We need the bottom of an outdoor breaker tank that keeps out rain and dust to IP54, one per breaker and 600 a year. Measured from its middle, 2.5 mm stainless walls stand on it with their outer faces at x ±282 and y ±240, and below it two rails with 3 mm upright legs, from 278 to 281 in x and 510 long in y, carry the whole breaker of about 150 kg. Gussets 3 mm thick brace the rails against its underside at y ±241, up to 93 mm inward. M10 mounting studs rise to the level of its upper side at x ±295, y ±240, and people handle the tank by its lower edge.

The end walls stand almost exactly over the rails' legs, so most of the weight passes straight down through the plate and hardly bends it. A flat plate is enough, and without holes it has nothing to seal but its seam with the walls.

I cut it by laser from 3 mm 304, which welds to the walls without a change of metal. It measures 568 × 488, so it stands out 2 mm beyond the end walls and 4 mm beyond the sides. That ledge carries an outside weld all round. In x it ends at 284, 6 mm short of the studs' threads.

The corners have a 3 mm radius, and both rims are broken by 0.3 mm for the hands that lift the tank.

The part in build123d (millimetres):

```python
"""Tank floor."""

from build123d import *

EDGE_BREAK = 0.3  # dressed onto the sheet's cut edges where a hand meets them
TANK_L = 564
TANK_W = 480
FLOOR_T, FLOOR_LIP = 3, 4
ON_BASE = (Align.CENTER, Align.CENTER, Align.MIN)


def rims(plate):
    """The outer edges of both its faces."""
    return [edge for face in plate.faces().filter_by(Plane.XY) for edge in face.outer_wire().edges()]


edge = EDGE_BREAK

with BuildPart() as floor:
    Box(TANK_L + FLOOR_LIP, TANK_W + 2 * FLOOR_LIP, FLOOR_T, align=ON_BASE)
    fillet(floor.edges().filter_by(Axis.Z), 3)
    if edge:
        chamfer(rims(floor.part), edge)

result = floor.part
```
